Inside a sealed outdoor box for solar strings, one horizontal rail carries a row of bought devices with feet for 35 mm rail: six fuse holders, a breaker, a surge protector and two end stops, together 213.8 mm long and about 0.9 kg. Measured from the middle of the rail, the steel plate behind it has M4 threads 83 mm to either side, both under devices, and there is room for 113 mm to the left and 109 mm to the right; the feet take lips 35 mm wide and 1 mm thick, and reach 5.5 mm behind the lips' front. The rail must be earthed through the plate, and 4,000 are needed a year.

The feet call for the standard 35 mm top-hat section, so I keep to it: 35 mm wide, 7.5 mm high and 1 mm thick, with a trough 27 mm wide outside.

The height leaves 7.5 - 5.5 = 2 mm between the feet and the plate. It also sinks the fixing screws: a pan head 3.1 mm high on the 1 mm floor ends 3.4 mm below the front, so devices can sit over it.

The length is 214 mm, which takes the 213.8 mm row and fits the room on both sides.

Slots of 15 x 5.3 mm at 25 mm pitch are punched in the flat strip, clear of the later bends. Eight of them, set evenly about the middle, put the outer two over the M4 threads. The strip is then roll formed and cut to length.

Galvanised DX51D resists damp air and needs no paint, so the screws can bond the rail to the earthed plate.

The part in build123d (millimetres):

```python
"""DIN rail."""

from build123d import *

RAIL, RAIL_WIDTH, RAIL_TROUGH, RAIL_H, RAIL_BEND = 1, 35, 27, 7.5, 0.8  # EN 60715 TH 35-7.5
RAIL_LENGTH = 214
SLOT, SLOT_PITCH, SLOTS = (15, 5.3), 25, 8
CUT = Mode.SUBTRACT


def bent_section(plane, middle_line, thickness, radius):
    """Section of a bent strip."""
    with BuildSketch(plane) as section:
        with BuildLine():
            FilletPolyline(*middle_line, radius=radius + thickness / 2)
        trace(line_width=thickness)
    return section.sketch


web, low, high = (RAIL_TROUGH - RAIL) / 2, RAIL / 2, RAIL_H - RAIL / 2
line = [(-RAIL_WIDTH / 2, high), (-web, high), (-web, low), (web, low), (web, high), (RAIL_WIDTH / 2, high)]
with BuildPart() as rail:
    extrude(bent_section(Plane.YZ, line, RAIL, RAIL_BEND), RAIL_LENGTH / 2, both=True)
    with BuildSketch():
        with GridLocations(SLOT_PITCH, 0, SLOTS, 1):
            SlotOverall(*SLOT)
    extrude(amount=RAIL, mode=CUT)

result = rail.part
```
